A gripping ring tilts about one point just outside its rim; this part is that pivot. Distances are from the rod axis, outward.

1. The ring's rim is at 24.5 mm, and is 12 mm wide along the rod. Midway across that width it can be drilled and tapped inward to 13.7.
2. A hardened sleeve, 10 mm bore, is fixed in the housing from 26 to 32. The pivot's centre must lie at 29, with 0.03 to 0.05 mm of play in the sleeve.
3. The part is fitted from outside, through that sleeve, with the ring already in place. It must not come loose under shock.
4. Nothing may stand beyond 32.
5. Load: 1.08 kN along the rod, at the pivot's centre. The ring tilts up to 3.5°.
6. Greased. 1,200 needed each year.

Everything has to pass a 10 mm hole, so the pivot is a 9.96 mm ball on a stem, turned in one piece from 42CrMo4. The ball is induction hardened and ground together with the shank.

The load acts 4.5 mm outside the rim and bends the stem with 1,080 x 4.5 = 4.9 N m. A bare M6 x 0.5 thread would see about 316 MPa. I let a 7.98 mm shank 4 mm into the rim instead, where the stress is 97 MPa, and the thread only clamps. The fine thread, with adhesive, fits in the short depth left. A round-bottomed relief lets the shank's shoulder seat.

The ball is cut flat 2.5 mm beyond its centre, which keeps it 0.5 mm inside the housing's face. A 4 mm hexagon socket, 3 deep, is broached there for the key. A 1.5 mm radius joins ball and shank.

CAD program (CadQuery, mm):

```python
"""Pivot pin. Its origin is the centre of the ball."""

import math
import cadquery as cq

POINT = 140  # drill point
KEY_PLAY, CHIP_ROOM = 0.05, 1  # of a broached hexagon socket, and under it
M6_FINE = (6, 0.5, 5.5)
RING_D = 49
PIVOT_Y = 29
PIVOT_HOLE = 10
PIVOT_PLAY = 0.04
PIVOT_END = 2.5
SHANK, SHANK_PLAY, SHANK_DEPTH, SHANK_R = 8, 0.02, 4, 1.5
PIVOT_THREAD_L = 5.2
PIVOT_RELIEF = 5.3
PIVOT_RELIEF_W = 1.2
PIVOT_KEY, PIVOT_KEY_DEPTH = 4, 3
PIVOT_D, SHANK_D, SHANK_FLOOR_Y = PIVOT_HOLE - PIVOT_PLAY, SHANK - SHANK_PLAY, RING_D / 2 - SHANK_DEPTH
PIVOT_SHOULDER_X = SHANK_FLOOR_Y - PIVOT_Y
PIVOT_TIP_X = PIVOT_SHOULDER_X - PIVOT_THREAD_L


def point_length(d):
    return d / 2 / math.tan(math.radians(POINT / 2))


ball_r, shank_r, thread_r = PIVOT_D / 2, SHANK_D / 2, M6_FINE[0] / 2
end = (PIVOT_END, math.sqrt(ball_r**2 - PIVOT_END**2))

# the neck's fillet touches the shank and the ball
neck_y = shank_r + SHANK_R
neck_x = -math.sqrt((ball_r + SHANK_R) ** 2 - neck_y**2)
on_ball = ball_r / (ball_r + SHANK_R)

# a thread relief with a round root
relief_x = PIVOT_SHOULDER_X - PIVOT_RELIEF_W / 2
root_r = PIVOT_RELIEF_W / 2
relief_half = math.sqrt(root_r**2 - (PIVOT_RELIEF / 2 + root_r - thread_r) ** 2)

pilot_x = PIVOT_END - PIVOT_KEY_DEPTH - CHIP_ROOM

pin = (
    cq.Workplane("XY")
    .moveTo(PIVOT_TIP_X, 0)
    .lineTo(PIVOT_TIP_X, thread_r - 0.4)
    .lineTo(PIVOT_TIP_X + 0.4, thread_r)
    .lineTo(relief_x - relief_half, thread_r)
    .threePointArc((relief_x, PIVOT_RELIEF / 2), (relief_x + relief_half, thread_r))
    .lineTo(PIVOT_SHOULDER_X, thread_r)
    .lineTo(PIVOT_SHOULDER_X, shank_r - 0.2)
    .lineTo(PIVOT_SHOULDER_X + 0.2, shank_r)
    .lineTo(neck_x, shank_r)
    .tangentArcPoint((neck_x * on_ball, neck_y * on_ball), relative=False)
    .threePointArc((0, ball_r), end)
    .lineTo(PIVOT_END, PIVOT_KEY / 2)
    .lineTo(pilot_x, PIVOT_KEY / 2)
    .lineTo(pilot_x - point_length(PIVOT_KEY), 0)
    .close()
    .revolve(360, (0, 0, 0), (1, 0, 0))
)

# a broached hexagon over its pilot hole
socket = (
    cq.Workplane("YZ", origin=(PIVOT_END, 0, 0))
    .polygon(6, (PIVOT_KEY + KEY_PLAY) / math.cos(math.pi / 6))
    .extrude(-PIVOT_KEY_DEPTH)
)

result = pin.cut(socket)
```
